A spring balancer helps a robot's shoulder. Its springs push a piston toward the open rear of an iron shell, and this part closes that end. In service the rod holds the piston off. With the rod unhooked, the closure takes the full push of 19 kN.

- Shell flange: nine M10 threads at radius 172 mm, at 70°, 190° and 310° and 20° to each side of these. The flange reaches radius 186 at these lobes and 170 between them.
- Piston: in service its face stops 3 mm inside the flange plane. Four M12 screw heads, 12 mm high on a 34 mm circle, stand on it.
- Two M16 jack screws, 70 mm either side of centre at 0° and 180°, must be able to push the piston.
- A cap is screwed on outside with four M5 screws on a 176 mm circle, the first at 70°.
- 2,000 a year.

The hard case is the jacks: 19 kN enters at two points and leaves through nine screws. Across the line through both jacks the bending moment is 1.04 kN m. With the holes taken out, about 260 mm of plate remains. At 12 mm thick that gives 1,040,000 / 6,240 = 167 MPa, less than half of S355's yield.

Everything is flat, so the blank is laser-cut and tapped. Only the M5 core holes are drilled: at 4.2 mm they are too narrow to laser through 12 mm. The outline repeats the shell's three lobes, which gives each M10 screw 14 mm of edge without a full disc of 372 mm.

A 64 mm hole in the middle lets the piston's screw heads through. They reach 9 mm past the flange plane, and a closed plate would stop them. They fill a 52 mm circle, so 6 mm stays free all round. The M16 and M5 holes are tapped right through.

A bare plate would give no warning of the springs. With the rod unhooked, they still have over 200 mm to extend when the nine M10 screws run out of thread, and would throw out plate and piston. So a warning sign, 100 mm wide and 50 high, is stuck on the painted outer face between two lobes, at 250°: "Springs under 19 kN. Undo the nine outer screws only in a press." It names the outer screws because the cap's four come out on the robot, to reach the jacks. The cap ends at radius 98 mm and the plate at 170, so with its middle at radius 130 the sign keeps 7 mm from both.

The part in CadQuery (millimetres):

```python
"""Balancer plate."""

import math
import cadquery as cq


def polar(radius, angle, about=(0, 0)):
    return about[0] + radius * math.cos(math.radians(angle)), about[1] + radius * math.sin(math.radians(angle))


def circle(diameter, count, start=0):
    return tuple(polar(diameter / 2, start + 360 * k / count) for k in range(count))


LOBES, LOBE_PITCH, LOBE_SCREWS = (70, 190, 310), 20, 172  # the rear flange has three lobes with three screws each
SHELL_FLANGE = tuple(wheel for lobe in LOBES for wheel in ((*polar(LOBE_SCREWS, lobe - LOBE_PITCH), 14), (*polar(60, lobe), 126), (*polar(LOBE_SCREWS, lobe + LOBE_PITCH), 14), (0, 0, 170)))
REAR_PLATE = 12
REAR_PLATE_BOLTS = tuple(polar(LOBE_SCREWS, lobe + k * LOBE_PITCH) for lobe in LOBES for k in (-1, 0, 1))
REAR_PLATE_BORE = 11  # clearance for M10
CAP_BOLTS, CAP_THREAD = circle(176, 4, LOBES[0]), 5
CAP_HOLE = 64
PISTON_JACKS, JACK_THREAD = circle(140, 2), 16  # two screws here hold the piston against the springs while the balancer is hung or taken off


def belt(wheels):
    """A closed outline of a belt laid anticlockwise round circles (x, y, radius)."""
    leave = [math.degrees(math.atan2(b[1] - a[1], b[0] - a[0]) - math.acos((a[2] - b[2]) / math.dist(a[:2], b[:2]))) for a, b in zip(wheels, (*wheels[1:], wheels[0]))]
    sketch = cq.Workplane("XY")
    for k, (x, y, r) in enumerate(wheels):
        start, wrap = leave[k - 1], (leave[k] - leave[k - 1]) % 360
        first, middle, last = (polar(r, start + wrap * share, (x, y)) for share in (0, 0.5, 1))
        sketch = sketch.lineTo(*first) if k else sketch.moveTo(*first)
        sketch = sketch.threePointArc(middle, last)
    return sketch.close()


plate = (
    belt(SHELL_FLANGE)
    .extrude(REAR_PLATE)
    .faces(">Z")
    .workplane(origin=(0, 0, REAR_PLATE))
    .hole(CAP_HOLE)
    .pushPoints(REAR_PLATE_BOLTS)
    .hole(REAR_PLATE_BORE)
    .pushPoints(CAP_BOLTS)
    .hole(CAP_THREAD)
    .pushPoints(PISTON_JACKS)
    .hole(JACK_THREAD)
)

# The warning sign is stuck on the painted outer face (z = REAR_PLATE), at 250 degrees and radius 130
result = plate
```
